Under the kiosk's freezer we need a pan for condensation and for any mix that gets past the beater's seal. It hangs from two cross rails.

Datum: x from the kiosk's middle, y back from the front rail's centre line, z from the rails' undersides. The rear rail is at y 178.5. Both rails have M5 threads at x -289 and +214. The foamed freezer above covers x -223 to +133 and y -12 to +238, and the seal drips at x -45, y 230. Flat plates 1.5 mm thick close the pan's front and rear.

An 8 mm drain tube starts at x -240, y 7.5. Free space runs from x -303 to +226 and 22 mm down, where cables cross. Behind the rear rail a motor hangs low, so nothing may rise above z 0 there. From y 243 on the motor itself comes below z 0, so the pan must end before that. Make 120 a year, please.

Sour mix and standing water rule out coated steel, so the pan is 1.5 mm stainless 304, laser cut and bent.

It is a trough with a sloping bottom, 475 mm wide and 249 mm long, with a 24 mm flange along each side. The flanges lie flat under both rails and take four M5 screws in 5.5 mm holes. Nothing rises above the rails' undersides, and the rear plate ends at y 240, which keeps the motor clear.

The trough reaches 52 mm past the foam on the left and 67 mm on the right. At the rear it goes 8 mm beyond the seal's drip.

It is 18 mm deep outside at the drain's corner. If the drain blocks, it holds 472 x 249 mm by 12.5 mm on average, about 1.5 litres. The drain hole is 8.2 mm, a close fit for welding the tube in.

On a level bottom water and sour mix would stay behind, and a small leak at the rear might never reach the drain. So the left wall tapers from 18 mm deep at the front to 15 mm at the rear, and the right wall from 13 to 10 mm. That gives 3 mm of fall to the front and 5 mm to the left, over 1 in 100 each way toward the drain in the front left corner, with the same four bends as a level trough. Only a puddle 0.5 mm deep stays in the corner beyond the drain. At the rear the right wall's two bends lie just 10 mm apart, which takes a narrow die.

The front and rear plates can both be plain rectangles, 18 mm deep. They then reach up to 8 mm below the bottom, inside the free 22 mm.

CAD program (OpenSCAD, mm):

```openscad
// Condensate pan, under the freezer and its seal; it drains into a tray at the kiosk's front, where a leak is seen.
// x and z are the brief's. y is 6.5 more than there: the front rail's centre line lies at y 6.5.

$fn = 96;
eps = 0.01;

CLEAR_5 = 5.5;  // clearance hole for M5, ISO 273
MID_Y = 6.5;
FREEZER_RAIL_Y = [MID_Y, 185];
PIPE_D = 8;
PAN_T = 1.5;
PAN_X = [-275, 200];
PAN_Y = [-4, 245];
PAN_H = 18;
PAN_FLANGE = 24;
PAN_RISE = [5, 3];  // of the bottom, to the right and to the rear: all of it falls to the drain
PAN_SCREW_X = [PAN_X[0] - 14, PAN_X[1] + 14];
DRAIN = [-240, 14];

left = PAN_X[0];
right = PAN_X[1];
top = -PAN_T;
level = -5;

function unit(v) = v / norm(v);

// Arc of radius r that rounds the corner p between its neighbours a and b
function rounded(a, p, b, r) =
    let (
        u = unit(a - p),
        v = unit(b - p),
        half = acos(u * v) / 2,
        centre = p + unit(u + v) * r / sin(half),
        from = p + u * r / tan(half) - centre,
        to = p + v * r / tan(half) - centre,
        sweep = 180 - 2 * half,
        steps = ceil($fn / 4)
    )
    [for (k = [0:steps])
        centre + (from * sin(sweep * (1 - k / steps)) + to * sin(sweep * k / steps)) / sin(sweep)];

// Section of bent sheet: one face runs through the corners, the metal lies to its left; the inside radius is t
module folded(t, corners) {
    n = len(corners) - 1;
    ways = [for (i = [0:n - 1]) unit(corners[i + 1] - corners[i])];
    far = [for (i = [0:n])
        let (u = ways[max(i - 1, 0)], v = ways[min(i, n - 1)])
        corners[i] + [-u[1] - v[1], u[0] + v[0]] * t / (1 + u * v)];
    left_turn = [for (i = [0:n]) i > 0 && i < n && cross(ways[max(i - 1, 0)], ways[min(i, n - 1)]) > 0];

    polygon(concat(
        [corners[0]],
        [for (i = [1:n - 1])
            each rounded(corners[i - 1], corners[i], corners[i + 1], left_turn[i] ? 2 * t : t)],
        [corners[n], far[n]],
        [for (i = [n - 1:-1:1])
            each rounded(far[i + 1], far[i], far[i - 1], left_turn[i] ? t : 2 * t)],
        [far[0]]
    ));
}

// Extrudes an (x, z) section between two values of y
module along_y(ys) {
    translate([0, ys[1], 0])
        rotate([90, 0, 0])
            linear_extrude(ys[1] - ys[0])
                children();
}

// The trough runs uphill to the rear; its walls are cut off level, and the level flanges join them there
module trough() {
    slope = PAN_RISE[1] / (PAN_Y[1] - PAN_Y[0]);
    difference() {
        multmatrix([
            [1, 0, 0, 0],
            [0, 1, 0, 0],
            [0, slope, 1, -slope * PAN_Y[0]],
            [0, 0, 0, 1]
        ])
            along_y(PAN_Y)
                folded(PAN_T, [[left, 0], [left, -PAN_H], [right, PAN_RISE[0] - PAN_H], [right, 0]]);
        translate([left - 1, PAN_Y[0] - 1, level])
            cube([right - left + 2, PAN_Y[1] - PAN_Y[0] + 2, PAN_H - level]);
    }
}

module flanges() {
    along_y(PAN_Y)
        folded(PAN_T, [[left - PAN_FLANGE, top], [left, top], [left, level - eps]]);
    along_y(PAN_Y)
        folded(PAN_T, [[right, level - eps], [right, top], [right + PAN_FLANGE, top]]);
}

difference() {
    union() {
        trough();
        flanges();
    }
    for (x = PAN_SCREW_X, y = FREEZER_RAIL_Y)
        translate([x, y, -PAN_T - eps])
            cylinder(d = CLEAR_5, h = PAN_T + 2 * eps);
    // the bottom lies 0.6 higher here than in the corner
    translate([DRAIN[0], DRAIN[1], -PAN_H])
        cylinder(d = PIPE_D + 0.2, h = 2 * PAN_T);
}
```
